- Closes the cable room of a robot's cast base from below. It carries no load and comes off for wiring.
- Datum: the shoulder axis, x forward, on the base's mounting face.
- It lies in a recess 3.5 mm deep, from x = −128 to 67 and y = ±68, with 12 mm corners.
- The room's opening inside that recess is about 120 mm wide, starts at x = −122 and ends forward in an arc of 65 mm radius about the axis.
- M3 threads, 6 mm deep, in the recess floor: (−110, ±63.5), (−40, ±63.5), (52, ±54).
- The base stands flat on a pedestal, so nothing may project beyond the mounting face.
- Dry indoor room; no seal needed.
- 600 a year.

The recess decides the thickness. An M3 button head is 1.65 mm high, so a 1.5 mm plate brings the stack to 3.15 mm and leaves 0.35 mm below the mounting face.

With no load to carry, 5052 sheet is enough. The plate weighs about 105 g. It is laser cut flat and needs no bend or thread, because the base has the threads.

The outline is 194 × 135 mm, 0.5 mm inside the recess all round, so it drops in despite the tolerance of a large milled pocket. At the front it still laps the opening by about 1.5 mm, which is the narrowest place. The six holes are 3.4 mm, for clearance on M3.

The model, in OpenSCAD:

```openscad
// Bottom plate, its lower face on z = 0; in the base that face lies 2 mm above the mounting face.

$fn = 96;
eps = 0.01;

CLEAR_3 = 3.4;

// Pairs of points on both sides of the centre line.
function grid(xs, y) = [for (x = xs, side = [-1, 1]) [x, side * y]];

BOTTOM = [-128, 67, 68, 12];  // x0, x1, half width, corner radius
BOTTOM_INSET = 0.5;
BOTTOM_T = 1.5;
BOTTOM_SCREWS = concat(grid([-110, -40], 63.5), grid([52], 54));

module oblong(x0, x1, half, radius) {
    offset(r = radius)
        translate([x0 + radius, -half + radius])
            square([x1 - x0 - 2 * radius, 2 * (half - radius)]);
}

// The same corners with every side moved inward.
module bottom_outline() {
    oblong(BOTTOM[0] + BOTTOM_INSET, BOTTOM[1] - BOTTOM_INSET,
           BOTTOM[2] - BOTTOM_INSET, BOTTOM[3] - BOTTOM_INSET);
}

module through(spots, d, depth) {
    for (spot = spots)
        translate([spot[0], spot[1], -eps])
            cylinder(d = d, h = depth + 2 * eps);
}

difference() {
    linear_extrude(height = BOTTOM_T) bottom_outline();
    through(BOTTOM_SCREWS, CLEAR_3, BOTTOM_T);
}
```
